- Softens the upper end stop of an air piston: 116 g arriving at 0.6 m/s, then up to 483 N for as long as the air stays on.
- Datum: the face that the piston meets, z up into the cover, origin on the axis.
- Seat in the cover: 21 mm across and 2 mm deep, widening to 22 mm over its deepest 1.1 mm. It opens downward, and the damper must not drop out.
- The piston's hub is 19.8 mm across with a 9 mm hole in its middle.
- A fixed 3 mm guide pin passes through at (-6.57, 3.06). It runs in a 3.4 mm hole in the hub.
- Grease, -10 to 60 °C, 5 million strokes, 3,000 pieces a year.

The hub bears on about 210 mm² once its holes and chamfers are taken off: 483 / 210 = 2.3 MPa. Urethane of 60 Shore D carries that standing load and still takes the edge off the blow.

The damper fills its seat: 21 mm across and 2 mm thick, with a 22 mm bead over the upper 1.1 mm. The bead snaps into the seat's wider part and holds the damper overhead without glue. Its leading edge is chamfered by 0.3 mm to help it in.

The middle has an 8 mm bore. The hub is open there over 9 mm, so material inside that circle would carry nothing. A 3.4 mm hole clears the guide pin and also sets which way round the damper goes.

Injection moulding makes bead and both holes in one shot. The gate sits on the bead, away from the face that is struck.

CAD program (build123d, mm):

```python
"""Upper damper. Origin in the face that the piston meets"""

from math import cos, radians, sin
from build123d import *

EDGE = 0.3
GUIDE_R = 7.25
UPPER_DAMPER_D, UPPER_DAMPER_BORE, UPPER_DAMPER_H = 21, 8, 2
BEAD_D, BEAD_H = 22, 1.1  # keeps the upper damper in the head cover
POLE_TURN = -25  # degrees about z, from the -x axis to the guide pin
GUIDE_AT = (-GUIDE_R * cos(radians(POLE_TURN)), -GUIDE_R * sin(radians(POLE_TURN)))
GUIDE_HOLE_D = 3.4


def rims(part, *places):
    """The round edges about the piece's axis at these (diameter, height)."""
    circles = part.edges().filter_by(GeomType.CIRCLE)
    return [e for d, z in places for e in circles if abs(2 * e.radius - d) < 1e-4 and (e.arc_center - Vector(0, 0, z)).length < 1e-4]


def steps(*sizes):
    """The half section of turned steps, each (diameter, from, to), to be revolved about z."""
    with BuildSketch(Plane.XZ) as section:
        for d, z0, z1 in sizes:
            with Locations((0, z0)):
                Rectangle(d / 2, z1 - z0, align=(Align.MIN, Align.MIN))
    return section.sketch


with BuildPart() as damper:
    revolve(steps((UPPER_DAMPER_D, 0, UPPER_DAMPER_H), (BEAD_D, UPPER_DAMPER_H - BEAD_H, UPPER_DAMPER_H)), Axis.Z)
    chamfer(rims(damper, (BEAD_D, UPPER_DAMPER_H)), EDGE)
    Hole(UPPER_DAMPER_BORE / 2)
    with Locations(GUIDE_AT):
        Hole(GUIDE_HOLE_D / 2)

result = damper.part
```
